The tail of a camera aeroplane sits on a carbon tube that plugs into the pod. A socket grips the tube at the pod's rear end; this part steadies its front end, 122 mm ahead of the socket's middle, and keeps it from turning.

Datum: y from the centre plane, z up from the belly, in mm.

- Tube: 22 outside, 20 inside, axis at z = 115. It slides in from behind, and has a notch 3.3 wide in the top of its front end.
- Deck: 3 thick, underside at z = 110, with a slot 42 wide for this part.
- Pod's inner wall: belly at z = 37, half width 47 at z = 97 and 50 at z = 110. The foam can be grooved up to 4 deep.
- Video transmitter on the rear face: 32 wide, z 50 to 72. Its lead comes from the front, and so does the pod's cooling air, which leaves through the belly behind this part.
- 5 g on a 0.45 kg tail: about 95 N up or down from the tube.
- 2,000 a year.

About 95 N has to go from a thin tube into foam, so I spread it over a plate whose edge sits in a groove round the pod's belly and sides, and which also passes up through the deck. Plywood 3 mm thick, cut by laser, does this without tooling.

The hole is 22.3 mm, a sliding fit for the tube. At its top a tooth 3 mm wide reaches 2.65 mm inward. That is right through the tube's 1 mm wall, so the notch can't ride over it. The head above the deck is 42 mm wide and leaves nearly 10 mm of wood on each side of the hole.

Below, a window 60 mm wide lets through the cooling air and the transmitter's lead, and saves mass. It stops nearly 7 mm under the hole, and leaves a full panel behind the transmitter.

The part in FreeCAD (millimetres):

```python
"""Boom former. Holds the boom's front end, well ahead of its socket. Drawn flat: x and y are the pod's y and z, and z runs aft from the front face."""

import FreeCAD as App
import Part
from FreeCAD import Vector

PLY = 3
LASER_PLAY = 0.3  # on the hole's diameter; it stays free of glue, so that the boom slides
DECK_Z = 110
BOOM_Z, BOOM_D = 115, 22
BOOM_KEY = (3, 13, 2.5)  # a tooth of the boom former in a notch of the boom: width, the notch's length, depth
BOOM_FORMER = [(22, 35.5), (36, 42), (44, 58), (48, 90), (52, DECK_Z)]  # half outline under the deck: y, z
BOOM_FORMER_HEAD, BOOM_FORMER_WINDOW = (21, 133), (30, 76, 97)  # half width and top; half width, z from, to


def about_upright(half):
    """The corners of an outline that is symmetric about its upright axis, anticlockwise, from those of its right side."""
    return half + [(-u, v) for u, v in half[::-1]]


(head, top), (half, z0, z1), (key, _, deep) = BOOM_FORMER_HEAD, BOOM_FORMER_WINDOW, BOOM_KEY
corners = about_upright([*BOOM_FORMER, (head, DECK_Z), (head, top - 10), (head - 10, top)])
outline = Part.makePolygon([Vector(u, v, 0) for u, v in corners + corners[:1]])
former = Part.Face(outline).extrude(Vector(0, 0, PLY))

window = Part.makeBox(2 * half, z1 - z0, PLY, Vector(-half, z0, 0))
window = window.makeFillet(8, [e for e in window.Edges if e.BoundBox.ZLength > PLY / 2])
hole = Part.makeCylinder((BOOM_D + LASER_PLAY) / 2, PLY, Vector(0, BOOM_Z, 0))
tooth = Part.makeBox(key, 2 * deep, PLY, Vector(-key / 2, BOOM_Z + BOOM_D / 2 - deep, 0))

result = former.cut(window).cut(hole).fuse(tooth).removeSplitter()
Part.show(result)
```
